600 a year: the pulley that drives a mower's generator from the engine. The vertical crankshaft is 25 mm with an 8 x 7 key, 25 long, standing 3 mm proud, and turns at 3,200 rpm. The generator must turn at 4,000 rpm. Its pulley has a pitch diameter of 80 mm, for a cogged A-section V-belt, 13 x 8. From the crankshaft's shoulder, measuring down, the belt's middle runs at 20. At 30 the blade's adapter begins; the blade bolt presses it upward, so the pulley passes that clamping force to the shoulder. Bolt heads stand 92 mm from the axis. Reckon with 2 kW at the belt, heat, dust and grass juice.

The speeds fix the size: 80 x 4,000 / 3,200 = 100 mm at the pitch line, 106.6 over the rim, well inside the bolt heads. At this volume a casting pattern saves little on such a simple shape, so I turn the pulley from a sawn blank of free-cutting steel, broach the keyway and zinc plate it.

The rim is 20 wide with its groove in the middle: 13 at the top, 12 deep, 34 degrees, the standard angle for an A belt on a pulley this small. A 46 mm hub adds 10 mm on the upper side. That puts the groove 20 below the shoulder and makes the whole pulley 30 long, so it fills the space to the adapter and covers the full 25 mm key.

2 kW at 335 rad/s is only 6 N m. Above the keyway the hub still has 7.2 mm of wall, plenty for the key and the clamping force.

CAD program (OpenSCAD, mm):

```openscad
// Engine pulley. Its origin is on the axis, in the lower face; z points up, and the crankshaft's shoulder is at z = 30.

$fn = 180;

CRANK_D = 25;
CRANK_KEY_W = 8;
CRANK_KEY_TOP = 15.8;
PULLEY_L = 30;
PULLEY_W = 20;
PULLEY_HUB_D = 46;
GROOVE_DEEP = 12;
ENGINE_PULLEY_D = 100;
BELT_W = 13;
BELT_BACK = 3.3;
BELT_ANGLE = 34;

eps = 0.01;

pitch_d = ENGINE_PULLEY_D;
bore = CRANK_D;
key_w = CRANK_KEY_W;
key_top = CRANK_KEY_TOP;

rim = pitch_d / 2 + BELT_BACK;
middle = PULLEY_W / 2;
hub = PULLEY_HUB_D / 2;
floor = BELT_W / 2 - GROOVE_DEEP * tan(BELT_ANGLE / 2);

// The half section (radius, z) of the pulley, with its round bore.
module half_section() {
    polygon([
        [bore / 2 + 0.5, 0],
        [rim - 0.5, 0],
        [rim, 0.5],
        [rim, middle - BELT_W / 2],
        [rim - GROOVE_DEEP, middle - floor],
        [rim - GROOVE_DEEP, middle + floor],
        [rim, middle + BELT_W / 2],
        [rim, PULLEY_W - 0.5],
        [rim - 0.5, PULLEY_W],
        [hub, PULLEY_W],
        [hub, PULLEY_L - 1],
        [hub - 1, PULLEY_L],
        [bore / 2 + 0.5, PULLEY_L],
        [bore / 2, PULLEY_L - 0.5],
        [bore / 2, 0.5]
    ]);
}

module keyway(width, top) {
    translate([0, -width / 2, -eps])
        cube([top, width, PULLEY_L + 2 * eps]);
}

difference() {
    rotate_extrude() half_section();
    keyway(key_w, key_top);
}
```
